This link of a robot arm joins the shoulder drive to the elbow drive.

Datum: shoulder axis, in the common plane of both drives' output faces. x forward, z up; angles run from x toward z.
- Shoulder output: 178 mm across, 40 mm spigot. M10 threads on a 127 mm circle at 0, 20, 40 and 60°, repeated every 120°, and on 78 mm at 30, 150 and 270°.
- Elbow output at z 790: 128 mm across, 40 mm spigot. Nine M10 screws arrive from the drive on a 98 mm circle at 4, 30 and 56°, repeated every 120°.
- Peak torque: 4,000 N m at the shoulder, 1,900 N m at the elbow.
- Shoulder travel is −100 to +160°, positive forward. A fixed 24 mm pin in a 32 mm sleeve, at radius 136 mm and 240°, ends 2 mm short of the plane and must stop the arm just beyond both ends.
- Elbow travel is −85 to +180°, positive upward. A 24 mm pin in a 28 mm sleeve turns with the elbow, at radius 114 mm and, with the elbow at zero, 25°. It ends 20 mm short of the plane and must stop the elbow just beyond −85°, before the folded wrist strikes this link's shoulder at −87.1°.
- Both drives are greased through this link: the shoulder's on its 127 mm circle at 210 and 330°, the elbow's 46 mm above its axis.
- On the side away from the drives, a cable cover has M8 screw holes at x ±44 mm, z 214, 236, 590 and 612. Under it an earth lead ends on an M5 screw at z 360, and an air line crosses the link at z 640, with an M10 × 1 fitting on each side.
- Splashes and dust.
- 1,000 a year.

Torque and stiffness call for a closed box, and 1,000 a year suits a cored sand casting in ductile iron, which also takes the blow of a stop. The shank is 162 mm wide and about 100 mm deep with 7 mm walls. Its section modulus is near 141,000 mm³, so 4,000 N m bends it at about 28 MPa. Three windows in the inner wall support the core and let the sand out.

Both drive faces are milled on the same side, to one level. The shoulder screws pass through a 22 mm web from outside. At 42 kN each, the twelve outer ones grip 12 × 42 × 0.15 × 0.0635 = 4.8 kN m. The elbow screws enter blind threads from the drive.

The shoulder's stop lug is one cast arc of 86°, whose two ends serve the two ends of travel. It rises 18 mm past the mounting plane and so overlaps the pin by 16 mm.

CAD program (FreeCAD, mm):

```python
"""Lower arm. J2 is the shoulder and J3 the elbow. The origin is on the shoulder axis, and both drives' output faces lie at y = -112."""

import math
import FreeCAD as App
import Part
from FreeCAD import Vector

X = Vector(1, 0, 0)
Y = Vector(0, 1, 0)


def ring(pcd, angles, centre=(0, 0)):
    """Places on a pitch circle."""
    return [(centre[0] + pcd / 2 * math.cos(math.radians(a)), centre[1] + pcd / 2 * math.sin(math.radians(a))) for a in angles]


def evenly(count, first=0):
    return [first + 360 * k / count for k in range(count)]


def groups(middles, offsets):
    return [m + o for m in middles for o in offsets]


ARM_LENGTH = 790
DRAFT = 1.2
STOCK = 3
LEAD_IN = 0.5
DRILL_POINT = 140
TOOLING_D = 8  # holes by which an iron casting is screwed to the fixture
PITCH = {3: 0.5, 4: 0.7, 5: 0.8, 6: 1, 8: 1.25, 10: 1.5, 12: 1.75, 16: 2}
CLEAR = {3: 3.4, 4: 4.5, 5: 5.5, 6: 6.6, 8: 9, 10: 11, 12: 13.5, 16: 18}
COUNTERBORE = {4: 8, 5: 9.5, 6: 11, 8: 15, 10: 18, 12: 21, 16: 36}
PORT_SPOT = 16  # the spot face under a plug or an air fitting
ZERO_HOLE = 3  # a pair across each axis lines up at its zero, and takes the pins of the mastering gauge
OUTPUT_Y = -112
J2_CARRIER_D = 178
J2_OUTPUT_SCREWS = ring(127, groups(evenly(3, 30), (-30, -10, 10, 30))) + ring(78, evenly(3, 30))
J2_PLUGS = ring(127, (210, 330))
J2_LUG, J2_LUG_TIP = (244, 300, 47, 133), -94  # on the lower arm: two diameters and two angles
OUTPUT_SPIGOT = 40
SHOULDER_R, ARM_HALF, HEAD_R, ARM_WALL = 133, 81, 85, 7
ARM_INSIDE, ARM_PARTING, ARM_WEB, ARM_HEAD, ARM_RIM, ARM_FACE = -115, -126, -134, -150, -160, -215
ARM_TOP = (0, ARM_LENGTH)
ARM_WINDOWS = (240, 400, 560)
ARM_TOOLING = [(x, z) for x in (-15, 15) for z in ARM_WINDOWS]
COVER_SCREWS = [(x, z) for x in (-44, 44) for z in (214, 612)]
ARM_THREADS = [(x, z) for x in (-44, 44) for z in (236, 590)]
HEAD_PLUG = (0, 836)
AIR_PASSAGE, ARM_EARTH = (0, 640), (0, 360)
J3_CARRIER_D = 128
ARM_PADS = [(J2_CARRIER_D + 8, (0, 0)), (J3_CARRIER_D + 8, ARM_TOP)]
J3_OUTPUT_SCREWS = ring(98, groups(evenly(3, 30), (-26, 0, 26)), ARM_TOP)
J3_LUG = (200, 244, 230, 294.5)
J3_LUG_TIP = -78
J3_FOLDED = 292.5  # the lug's milled face: it meets the buffer at -85.5 degrees and the pin at -86.5, before the level wrist reaches the shoulder at -87.1
WRIST_RELIEF = 121  # the shoulder's inner edge is set back to here for the folded wrist


def polyline(corners, closed=False):
    """The edges of a polyline in which a third number rounds that corner."""
    points = [Vector(*c[:2]) for c in corners]
    turns = []
    for k, (p, corner) in enumerate(zip(points, corners)):
        turn = [p]
        if len(corner) == 3:
            radius = corner[2]
            u = (points[k - 1] - p).normalize()
            v = (points[(k + 1) % len(points)] - p).normalize()
            half = u.getAngle(v) / 2
            leg = radius / math.tan(half)
            turn = [p + u * leg, p + (u + v).normalize() * (radius / math.sin(half) - radius), p + v * leg]
        turns.append(turn)
    edges = []
    for turn, following in zip(turns, turns[1:] + turns[:1] * closed):
        if len(turn) == 3:
            edges.append(Part.Arc(*turn).toShape())
        edges.append(Part.LineSegment(turn[-1], following[0]).toShape())
    return edges


def outline(corners):
    """A polygon in which a third number rounds that corner."""
    return Part.Wire(polyline(corners, True))


def box(a0, b0, a1, b1, *radius):
    return [(a0, b0, *radius), (a1, b0, *radius), (a1, b1, *radius), (a0, b1, *radius)]


def disc(d, place=(0, 0)):
    return Part.Wire(Part.Circle(Vector(*place), Vector(0, 0, 1), d / 2).toShape())


def level_plane(way, level):
    """The plane square to an axis. Its profiles read (y, z) or (x, z)."""
    if way.x:
        return App.Placement(Vector(level, 0, 0), App.Rotation(Vector(1, 1, 1), 120))
    return App.Placement(Vector(0, level, 0), App.Rotation(X, 90))


def placed(profile, way, level):
    return profile.transformed(level_plane(way, level).toMatrix())


def bar(profile, axis, start, end):
    return Part.Face(placed(profile, axis, start)).extrude(axis * (end - start))


def revolved(profile, way, level, places=((0, 0),)):
    """A half section of (radius, height), revolved at each place of a level, with its height along the way."""
    across = Y if way.x else X
    turn = App.Rotation(across, way, across.cross(way))
    solids = []
    for place in places:
        base = level_plane(way, level).multVec(Vector(*place))
        section = outline(profile).transformed(App.Placement(base, turn).toMatrix())
        solids.append(Part.Face(section).revolve(base, way, 360))
    return solids


def end_edges(shape, level):
    """The edges that lie at a level of y."""
    return [e for e in shape.Edges if all(abs(v.Y - level) < 1e-4 for v in e.Vertexes)]


def drafted(profile, start, end, edge=0, parting=0, draft=DRAFT):
    """A prism that is largest at the parting and leans in toward both ends, whose edges are rounded."""
    halves = []
    for level in (start, end):
        if level != parting:
            lean = abs(level - parting) * math.tan(math.radians(draft))
            tip = profile.makeOffset2D(-lean, 2).Wires[0]
            half = Part.makeLoft([placed(profile, Y, parting), placed(tip, Y, level)], True, True)
            if edge:
                half = half.makeFillet(edge, end_edges(half, level))
            halves.append(half)
    if len(halves) == 1:
        return halves[0]
    return halves[0].fuse(halves[1]).removeSplitter()


def blend(body, feature, radius):
    """Joins a feature to the body and rounds the inside corners that this makes."""
    old = Part.Compound(body.Edges + feature.Edges)
    joined = body.fuse(feature).removeSplitter()
    corners = []
    for e in joined.Edges:
        middle = Part.Vertex(e.valueAt((e.FirstParameter + e.LastParameter) / 2))
        if middle.distToShape(old)[0] > 0.01:
            corners.append(e)
    return joined.makeFillet(radius, corners)


def facing(way, level, profile, stock):
    """A milled face: all that stands over the level, inside the profile, is taken off."""
    return [bar(profile, way, level, level + stock)]


def seats(way, level, places, d, depth):
    """Round pockets from the level down, with a lead-in."""
    r = d / 2
    return revolved([(0, 0), (0, -depth), (r, -depth), (r, -LEAD_IN), (r + LEAD_IN, 0)], way, level, places)


def holes(way, level, places, kind, size, depth, through=False, sunk=0, spot=0, fine=0):
    """Holes from the level down: "clear" for a screw, "tap" or "drill". Over the level a counterbore or spot face is sunk."""
    pitch = fine or PITCH.get(size)
    if kind == "tap":
        core, r = (size - pitch) / 2, size / 2
        drilled = depth + (3 + through) * pitch  # how deep the drill's full diameter goes
        depth += through * 2 * pitch
    else:
        core = r = (CLEAR[size] if kind == "clear" else size) / 2
        drilled = depth + 1.5
    profile = [(0, -drilled - core / math.tan(math.radians(DRILL_POINT / 2))), (core, -drilled)]
    if r > core:
        profile += [(core, -depth), (r, -depth)]
    profile += [(r, 0)]
    if sunk:
        counterbore = spot or COUNTERBORE[size]
        profile += [(counterbore / 2, 0), (counterbore / 2, sunk)]
    return revolved(profile + [(0, sunk)], way, level, places)


def port(way, level, places, depth, through=True, sunk=0):
    """M10 x 1 for a plug or an air fitting, with its spot face."""
    return holes(way, level, places, "tap", 10, depth, through, sunk, spot=PORT_SPOT, fine=1)


def zero_hole(way, level, place):
    return holes(way, level, [place], "drill", ZERO_HOLE, ZERO_HOLE)


def arm_outline():
    flare, waist, neck = 16, 212, 700  # degrees; heights at which the flare ends and the head begins
    boss, head = ring(2 * SHOULDER_R, [flare])[0], ring(2 * HEAD_R, [-2.5], ARM_TOP)[0]
    right = [boss, (ARM_HALF, waist, 200), (ARM_HALF, neck, 200), head]
    left = [(-c[0], *c[1:]) for c in reversed(right)]
    top = Part.Arc(Vector(*head), Vector(0, ARM_LENGTH + HEAD_R), Vector(-head[0], head[1])).toShape()
    bottom = Part.Arc(Vector(-boss[0], boss[1]), Vector(0, -SHOULDER_R), Vector(*boss)).toShape()
    return Part.Wire(polyline(right) + [top] + polyline(left) + [bottom])


def sector(inner, outer, start, end, centre):
    """Part of a ring, with rounded corners."""
    radius = 4

    def polar(r, angle):
        return Vector(*ring(2 * r, [angle], centre)[0])

    corners = []
    for d, inward, angle, side in ((outer, -1, start, 1), (outer, -1, end, -1), (inner, 1, end, -1), (inner, 1, start, 1)):
        r = d / 2 + inward * radius
        turn = side * math.degrees(math.asin(radius / r))
        middle = polar(r, angle + turn)
        on_arc, on_line = polar(d / 2, angle + turn), polar(math.sqrt(r ** 2 - radius ** 2), angle)
        corners.append((on_arc, middle + (on_arc + on_line - middle * 2).normalize() * radius, on_line))
    a, b, c, d = corners
    half_way = (start + end) / 2
    curves = [
        Part.Arc(a[0], polar(outer / 2, half_way), b[0]),
        Part.Arc(*b),
        Part.LineSegment(b[2], c[2]),
        Part.Arc(c[2], c[1], c[0]),
        Part.Arc(c[0], polar(inner / 2, half_way), d[0]),
        Part.Arc(*d),
        Part.LineSegment(d[2], a[2]),
        Part.Arc(a[2], a[1], a[0]),
    ]
    return Part.Wire([curve.toShape() for curve in curves])


def stop_lug(inner, outer, start, end, tip, centre=(0, 0)):
    root = ARM_INSIDE - 1
    lean = (tip - root) * math.tan(math.radians(DRAFT))
    turn = math.degrees(2 * lean / inner)
    lug = Part.makeLoft([placed(sector(inner, outer, start, end, centre), Y, root),
                         placed(sector(inner + 2 * lean, outer - 2 * lean, start + turn, end - turn, centre), Y, tip)], True, True)
    return lug.makeFillet(2, end_edges(lug, tip))


def lower_arm_body():
    arm = drafted(arm_outline(), ARM_FACE - 5, ARM_INSIDE, 0, ARM_PARTING)
    side_view = [(-100, -150), (-100, 900), (ARM_HEAD, 900), (ARM_HEAD, 808, 12), (ARM_FACE, 724, 16), (ARM_FACE, 104, 16), (ARM_RIM, 72, 6), (ARM_RIM, -150)]
    arm = arm.common(bar(outline(side_view), X, -150, 150))
    rim = [e for e in arm.Edges if e.BoundBox.YMax < ARM_PARTING - 5
           and not (isinstance(e.Curve, Part.Line) and abs(e.tangentAt(e.FirstParameter).x) > 0.99)]
    arm = arm.makeFillet(12, rim)
    for side in (1, -1):
        foot, top = Vector(side * 127, -150, -200), Vector(side * 80, ARM_FACE, -200)
        first, last = foot - (top - foot) * 2, foot + (top - foot) * 3
        facet = Part.makePolygon([first, last, Vector(first.x, last.y, -200), first])
        arm = arm.cut(Part.Face(facet).extrude(Vector(0, 0, 1200)))
    recess = outline([(-100, 72, 22), (-100, -103, 98), (100, -103, 98), (100, 72, 22)])
    arm = arm.cut(drafted(recess, ARM_RIM - 10, ARM_WEB - 2, 5, ARM_RIM - 10, draft=8))
    ledge = revolved([(112, ARM_RIM - 5), (150, ARM_RIM - 5), (150, ARM_RIM + 8), (116, ARM_RIM + 8, 3)], Y, 0)[0]
    arm = arm.cut(ledge.common(bar(outline([(ARM_RIM - 6, -150), (ARM_RIM + 9, -150), (ARM_RIM + 9, -36), (ARM_RIM - 6, -20)]), X, -160, 160)))
    rib = drafted(outline([(0, -4), (104, -4), (104, 4), (0, 4)]), ARM_WEB - 5, ARM_WEB, 2, ARM_WEB, draft=5)
    for angle in (210, 330):
        arm = arm.fuse(rib.rotated(Vector(0, 0, 0), Y, -angle)).removeSplitter()
    for place in (*J2_PLUGS, (0, 0)):
        arm = arm.fuse(drafted(disc(34, place), ARM_WEB - 8, ARM_WEB, 2, ARM_WEB, draft=5)).removeSplitter()
    arm = arm.cut(drafted(outline(box(-35, 720, 35, 840, 14)), ARM_FACE - 5, ARM_HEAD - 1, 4, ARM_FACE - 5, draft=3))  # cable pocket
    arm = blend(arm, drafted(outline(box(-26, 852, 26, 870, 8)), ARM_HEAD - 8, ARM_PARTING, 3, ARM_PARTING, draft=3), 3)
    arm = arm.fuse(drafted(outline([(70, 630), (94, 698, 5), (94, 709, 5), (70, 709)]), ARM_PARTING - 20, ARM_INSIDE - 2, 0, ARM_PARTING)).removeSplitter()
    for d, place in (*ARM_PADS, (26, AIR_PASSAGE)):
        arm = blend(arm, drafted(disc(d, place), ARM_INSIDE - 1, OUTPUT_Y + STOCK, 0, ARM_INSIDE - 1, draft=10), 3)
    for lug in (stop_lug(*J2_LUG, J2_LUG_TIP), stop_lug(*J3_LUG, J3_LUG_TIP, ARM_TOP)):
        arm = blend(arm, lug, 6)
    return arm.cut(drafted(outline(box(WRIST_RELIEF, -80, 150, 80)), ARM_PARTING, ARM_INSIDE + 1, 2, ARM_INSIDE + 1, draft=3))


def arm_window(z):
    return outline(box(-30, z - 45, 30, z + 45, 26))


def lower_arm_cores():
    half, back, front = ARM_HALF - ARM_WALL, ARM_INSIDE - ARM_WALL, ARM_FACE + ARM_WALL
    core = drafted(outline([(-82, 94, 14), (82, 94, 14), (half, 212), (half, 712, 14), (-half, 712, 14), (-half, 212)]), front, back, 6, ARM_PARTING - 8)
    core = core.common(bar(outline([(-100, 90), (-100, 720), (-230, 720), (-230, 124), (-170, 90)]), X, -100, 100))
    core = core.cut(drafted(disc(26, AIR_PASSAGE), -230, -100, 0, ARM_PARTING))
    for x, z in COVER_SCREWS:  # pads behind the threads
        core = core.cut(drafted(outline(box(x - 12, z - 34, x + 12, z + 34, 10)), front - 1, front + 12, 3, front - 1, draft=10))
    for z in ARM_WINDOWS:
        core = core.fuse(drafted(arm_window(z), back - 2, -85, 0, back - 2, draft=2)).removeSplitter()
    return core


J3_STOP_FACE = [(*p, 5) for p in ring(176, (J3_FOLDED, 304), ARM_TOP) + ring(268, (304, J3_FOLDED), ARM_TOP)]
ARM_JIG_HOLES = [holes(-Y, ARM_FACE, ARM_TOOLING, "drill", TOOLING_D, ARM_WALL, True)]  # tooling holes
LOWER_ARM_CUTS = [
    facing(Y, OUTPUT_Y, disc(200), STOCK),  # J2 face
    facing(Y, OUTPUT_Y, disc(150, ARM_TOP), STOCK),  # J3 face
    facing(Y, J3_LUG_TIP - 17, outline(J3_STOP_FACE), 17),  # J3 stop face
    seats(Y, OUTPUT_Y, [(0, 0), ARM_TOP], OUTPUT_SPIGOT, 6),  # spigot seats
    holes(Y, OUTPUT_Y, J3_OUTPUT_SCREWS, "tap", 10, 17),  # J3 output threads
    port(Y, OUTPUT_Y, [AIR_PASSAGE], 10, False, STOCK),  # air outlet
    holes(-Y, ARM_WEB, J2_OUTPUT_SCREWS, "clear", 10, 22, True, sunk=9),  # J2 output screws
    port(-Y, ARM_WEB - 6, J2_PLUGS, 10, False, 3),  # J2 grease ports
    holes(-Y, ARM_WEB, J2_PLUGS, "drill", 6, 22, True),  # J2 grease ways
    port(-Y, ARM_HEAD + 1, [HEAD_PLUG], 10, False, 3),  # J3 grease port
    holes(-Y, ARM_HEAD + 1, [HEAD_PLUG], "drill", 6, 37, True),  # J3 grease way
    holes(-Y, ARM_FACE, COVER_SCREWS + ARM_THREADS, "tap", 8, 12),  # cover threads
    holes(-Y, ARM_FACE, [ARM_EARTH], "tap", 5, ARM_WALL, True),  # earth thread
    port(-Y, ARM_FACE + 2, [AIR_PASSAGE], 10, False, 3),  # air inlet
    holes(-Y, ARM_FACE + 2, [AIR_PASSAGE], "drill", 9, 90, True),  # air passage
]
ARM_ZEROS = [zero_hole(X, WRIST_RELIEF + 0.5, (-121, 0)), zero_hole(-X, -HEAD_R, (-121, ARM_LENGTH))]  # J2 zero, J3 zero
body = lower_arm_body()
cores = lower_arm_cores()
cuts = ARM_JIG_HOLES + LOWER_ARM_CUTS + ARM_ZEROS

part = body.cut(cores)
for tools in cuts:
    part = part.cut(tools)

result = part.removeSplitter()
Part.show(result)
```
